This is the shell of the gondola under a blimp's belly. A separate frame inside takes the drives' loads; the shell carries up to 0.3 kg in all.

Datum: a point on the belly's centre line; x aft, z up, in mm.

- Belly: radius 1,470 along, 484 across. Two fastening strips, 12 x 250 and 4.5 thick, lie 69 either side.
- Frame: stands on the inside floor at z -117.7. It fits a floor 80 wide and sides leaning 10 degrees. 2.2 mm screws at (5, ±29) and (-88, 0); 3.1 mm pegs at (-8, ±29).
- A turning 6 mm tube crosses both sides at x 19, z -87.
- Left side: switch at x -97, 48 up the wall; M2 screws ±20 vertically; charging socket 11 above.
- Battery: ends at x 58.5.
- Rear wall: weights on a 44 mm foot near x 128, z -36; a lead leaves above them.
- Propellers sweep beyond y ±149.

100 a year; very light.

The shell mostly encloses, so I vacuum form it in polystyrene with a 0.3 mm wall. At 100 a year a simple raised tool pays.

- The floor is 205 x 80 mm before its edges are rounded, from x -143 to 62, which takes frame and battery. It lies 118 mm below the belly, as the frame's height asks.
- All walls lean outward, so the shell leaves the tool: 10 degrees at the sides, 15 in front and 39 at the rear. The rear lean brings that wall to the weights' place.
- Upright corners have a 32 mm radius and the floor's edge 6 mm, so the sheet isn't drawn thin there.
- The rim is 362 x 154 mm and dished to the belly, 4.5 mm off it. It is about 16 mm wide at the sides, enough for the 12 mm strips.
- Floor and wall holes are drilled in one jig, so they agree with the frame. The tube's holes are 8 mm, 1 mm clear all round.

CAD program (build123d, mm):

```python
"""Tub."""

import functools
import math
from build123d import *

HULL_LENGTH = 2100
HULL_ARCS = [(260, 36), (670, 24), (1065, 18), (1470, 12), (2050, 12), (2290, 14)]  # radius and turn of each arc of the meridian
GONDOLA_STATION, GONDOLA_PITCH = 732, 5
TUB_DEPTH, TUB_FRONT, TUB_REAR, TUB_WIDTH = 118, -143, 62, 80  # at the floor
FRONT_LEAN, REAR_LEAN, SIDE_LEAN = 15, 39, 10
TUB_CORNER, TUB_EDGE, TUB_WALL = 32, 6, 0.3
RIM_FRONT, RIM_REAR, RIM_WIDTH, RIM_CORNER = -188, 174, 154, 44
PILE = 2.25
FLOOR = TUB_WALL - TUB_DEPTH
SWITCH_X = -97
SWITCH_RISE = 48
SWITCH_SCREWS = 40
SWITCH_HOLE = 8
CHARGE_AT, CHARGE_HOLE = 11, 6  # the charging socket in the switch, above its slider
TUBE_X = 19
TUBE_Z = -87
WALL_HOLE = 8
MODULE = 1
PINION_TEETH = 18
WHEEL_TEETH = 36
SERVO_X = TUBE_X - MODULE * (PINION_TEETH + WHEEL_TEETH) / 2
SCREW_HOLE = 2.4
SIDE_RIB_Y = 29
FLOOR_SCREWS, FLOOR_PEGS, PEG_HOLE = [(5, -SIDE_RIB_Y), (5, SIDE_RIB_Y), (-88, 0)], [(SERVO_X, -SIDE_RIB_Y), (SERVO_X, SIDE_RIB_Y)], 3.2
OUTLET_RISE, OUTLET_Y, OUTLET_HOLE = 139, 15, 7.5  # the lead's hole in the rear wall; its rise is measured up the wall from the floor


def sin(degrees):
    return math.sin(math.radians(degrees))


def cos(degrees):
    return math.cos(math.radians(degrees))


def tan(degrees):
    return math.tan(math.radians(degrees))


@functools.cache
def hull_arcs():
    """Centre, radius, and first and last slope of each tangent arc of the meridian; the last one closes on the tail's tip."""
    arcs, x, r, slope = [], 0, 0, 90
    for radius, turn in HULL_ARCS:
        cx, cr = x + radius * sin(slope), r - radius * cos(slope)
        arcs.append((cx, cr, radius, slope, slope - turn))
        slope -= turn
        x, r = cx - radius * sin(slope), cr + radius * cos(slope)
    rest = HULL_LENGTH - x
    radius = (rest**2 + r**2) / (2 * (rest * sin(slope) + r * cos(slope)))
    cx, cr = x + radius * sin(slope), r - radius * cos(slope)
    return [*arcs, (cx, cr, radius, slope, -math.degrees(math.acos(-cr / radius)))]


def hull_at(station):
    """The hull's radius and slope at a station, and the radius of its meridian there."""
    cx, cr, radius = next(a[:3] for a in hull_arcs() if station <= a[0] - a[2] * sin(a[4]))
    slope = math.degrees(math.asin((cx - station) / radius))
    return cr + radius * cos(slope), slope, radius


def meridian(offset, front=0, rear=HULL_LENGTH):
    """Start, middle and end of each arc of the meridian between two stations, offset outward."""
    first, last = hull_at(front)[1], hull_at(rear)[1] if rear < HULL_LENGTH else -90
    spans = []
    for cx, cr, radius, start, end in hull_arcs():
        if cr < 0 and end == hull_arcs()[-1][4]:
            end = -math.degrees(math.acos(-cr / (radius + offset)))
        start, end = min(start, first), max(end, last)
        if start > end:
            spans.append([(cx - (radius + offset) * sin(s), cr + (radius + offset) * cos(s)) for s in (start, (start + end) / 2, end)])
    return spans


def half_section(offset):
    with BuildSketch() as section:
        with BuildLine():
            spans = meridian(offset)
            for span in spans:
                ThreePointArc(*span)
            Line(spans[-1][-1], spans[0][0])
        make_face()
    return section.sketch


@functools.cache
def hull_body(offset):
    with BuildPart() as hull:
        revolve(half_section(offset), Axis.X)
    return hull.part


GONDOLA = Pos(GONDOLA_STATION, 0, -hull_at(GONDOLA_STATION)[0]) * Rot(0, GONDOLA_PITCH, 0)
LEFT_WALL = Plane((0, -TUB_WIDTH / 2, -TUB_DEPTH), (1, 0, 0), (0, -cos(SIDE_LEAN), -sin(SIDE_LEAN))).location
REAR_WALL = Plane((TUB_REAR, 0, -TUB_DEPTH), (sin(REAR_LEAN), 0, cos(REAR_LEAN)), (-cos(REAR_LEAN), 0, sin(REAR_LEAN))).location
SWITCH = LEFT_WALL * Pos(SWITCH_X, SWITCH_RISE)
OUTLET = REAR_WALL * Pos(OUTLET_RISE, OUTLET_Y)


@functools.cache
def tub_body(inset):
    """The tub's drafted form, less an inset all round; it runs up past the rim."""
    low, high = inset - TUB_DEPTH, 25
    flare = lambda z, lean: (z + TUB_DEPTH) * tan(lean) - inset / cos(lean)
    with BuildPart() as tub:
        with BuildSketch(Plane.XZ):
            Polygon((TUB_FRONT - flare(low, FRONT_LEAN), low), (TUB_REAR + flare(low, REAR_LEAN), low),
                    (TUB_REAR + flare(high, REAR_LEAN), high), (TUB_FRONT - flare(high, FRONT_LEAN), high), align=None)
        extrude(amount=RIM_WIDTH, both=True)
        with BuildSketch(Plane.YZ):
            bottom, top = (TUB_WIDTH / 2 + flare(z, SIDE_LEAN) for z in (low, high))
            Polygon((-bottom, low), (bottom, low), (top, high), (-top, high), align=None)
        extrude(amount=RIM_REAR - RIM_FRONT, both=True, mode=Mode.INTERSECT)
        fillet(tub.edges().group_by(Axis.Z)[1], TUB_CORNER - inset)
        fillet(tub.faces().sort_by(Axis.Z)[0].edges(), TUB_EDGE - inset)
    return tub.part


def rim_body(lift):
    """What lies within the rim's outline and no further than lift from the belly."""
    with BuildPart() as rim:
        with BuildSketch(Plane.XY.offset(-15)):
            with Locations(((RIM_FRONT + RIM_REAR) / 2, 0)):
                RectangleRounded(RIM_REAR - RIM_FRONT, RIM_WIDTH, RIM_CORNER)
        extrude(amount=45)
        add(GONDOLA.inverse() * hull_body(lift), mode=Mode.INTERSECT)
    return rim.part


with BuildPart() as tub:
    add(tub_body(0))
    add(rim_body(2 * PILE + TUB_WALL))  # the rim is dished to the belly
    add(tub_body(TUB_WALL), mode=Mode.SUBTRACT)
    add(GONDOLA.inverse() * hull_body(2 * PILE), mode=Mode.SUBTRACT)
    with Locations(Pos(TUBE_X, 0, TUBE_Z) * Rot(90, 0, 0)):
        Cylinder(WALL_HOLE / 2, RIM_WIDTH, mode=Mode.SUBTRACT)
    with Locations(SWITCH):
        Cylinder(SWITCH_HOLE / 2, 4, mode=Mode.SUBTRACT)
        with GridLocations(0, SWITCH_SCREWS, 1, 2):
            Cylinder(SCREW_HOLE / 2, 4, mode=Mode.SUBTRACT)
        with Locations((0, CHARGE_AT)):
            Cylinder(CHARGE_HOLE / 2, 4, mode=Mode.SUBTRACT)
    with Locations(OUTLET):
        Cylinder(OUTLET_HOLE / 2, 4, mode=Mode.SUBTRACT)
    for places, d in ((FLOOR_SCREWS, SCREW_HOLE), (FLOOR_PEGS, PEG_HOLE)):
        with Locations(*((x, y, FLOOR) for x, y in places)):
            Cylinder(d / 2, 4, mode=Mode.SUBTRACT)

result = tub.part
```
